- Holds the thrust bearing of a small worm drive and sets its end play.
- Housing: bore 9.5 mm, ending at a flat step that narrows to 9.1 mm. The cup stands on this step.
- Beyond the step, 0.13 mm away, is a ball bearing of 9 mm that the cup must not touch.
- Thrust bearing: 8 mm outside, 3.5 mm thick; its washer toward the step is 7.8 mm across. It must float with 0.02 mm of play.
- On the worm's side, a turning shim of 6 mm outside lies between bearing and ball bearing.
- On the other side, a shim of 6 x 8 mm, picked from 0.05 to 0.25 mm, and a lock ring with an M10 x 0.5 thread, tightened to 1.5 N m.
- Thrust: up to 470 N, either way.
- Greased, indoors.
- Six per hand, 6,000 a year.

End play of 0.02 mm can't come from the depth of a threaded housing. It comes from this cup: the lock ring clamps its rim against the step, and only the cup's inner depth counts. That depth is 3.67 mm: bearing 3.5, middle shim 0.15, play 0.02. The shim is picked after measuring, so the turning tolerance stays ordinary.

Rim, floor and seat are turned in one chucking of stainless 303, so they lie square to each other. The outside is 9.47 mm, a sliding fit. The bore is 8.3 mm, which leaves the bearing's rim free.

The floor is 0.5 mm thick with a 7 mm hole. The hole clears the turning shim by 0.5 mm all round and leaves a ring 0.4 mm wide under the washer. 470 N shears the floor with 470 / (π x 8.3 x 0.5) = 36 MPa. Bending asks more: from the middle of that ring to the wall is 0.45 mm, which makes 470 / (π x 8.3) x 0.45 x 6 / 0.5² = 195 MPa. Annealed 303 yields at about 240 MPa, which leaves little, so the bar must be cold-drawn, with a yield of at least 350 MPa.

1.5 N m on the lock ring clamps with about 750 N, more than the thrust, so the cup never lifts.

The part in build123d (millimetres):

```python
"""Bearing cup. Z runs along the worm, with its zero at the worm wheel's axis: the rim is at -11.8, and the face that stands on the housing's step at -7.63."""

import math
from functools import cache
from build123d import *

RUNNING = 0.03
THRUST_W = 3.5
END_PLAY = 0.02
SHIM_T = 0.15
CUP_BORE = 8.3
CUP_HOLE = 7
CUP_FLOOR = 0.5
RING_THREAD = 10
RING_PITCH = 0.5
RING_L = 1.8
MOTOR_FACE = -13.6
RING_NOSE = MOTOR_FACE + RING_L
THRUST_BOTTOM = RING_NOSE + SHIM_T
THRUST_TOP = THRUST_BOTTOM + THRUST_W


def outline(*corners):
    """A face from corners (u, v) or (u, v, radius)."""
    ends = []
    for before, here, after in zip(corners[-1:] + corners[:-1], corners, corners[1:] + corners[:1]):
        p = Vector(*here[:2])
        if len(here) == 2:
            ends.append((p, None, p))
            continue
        a, b = (Vector(*before[:2]) - p).normalized(), (Vector(*after[:2]) - p).normalized()
        half = math.radians(a.get_angle(b)) / 2
        ends.append((p + a * here[2] / math.tan(half), p + (a + b).normalized() * (here[2] / math.sin(half) - here[2]), p + b * here[2] / math.tan(half)))
    edges = []
    for (start, middle, end), following in zip(ends, ends[1:] + ends[:1]):
        if middle is not None:
            edges.append(Edge.make_three_point_arc(start, middle, end))
        if (following[0] - end).length > 1e-6:
            edges.append(Edge.make_line(end, following[0]))
    face = Face(Wire(edges))
    return face if face.normal_at().Z > 0 else -face


RING_CORE = RING_THREAD - RING_PITCH
THRUST_SEAT = THRUST_TOP + END_PLAY
CUP_TOP = THRUST_SEAT + CUP_FLOOR


def cup_profile():
    """r, z from the rim over the outside, and back through the bore."""
    d, bore, hole = RING_CORE - RUNNING, CUP_BORE / 2, CUP_HOLE / 2
    return [(d / 2, RING_NOSE), (d / 2, CUP_TOP), (hole, CUP_TOP), (hole, THRUST_SEAT), (bore, THRUST_SEAT), (bore, RING_NOSE)]


@cache
def make_cup():
    """Holds the thrust bearing. The lock ring clamps its rim, so its depth alone, turned in one chucking, makes the bearing's outer gap."""
    with BuildPart() as part:
        with BuildSketch(Plane.XZ):
            add(outline(*cup_profile()))
        revolve(axis=Axis.Z)
    return part.part


result = make_cup()
```
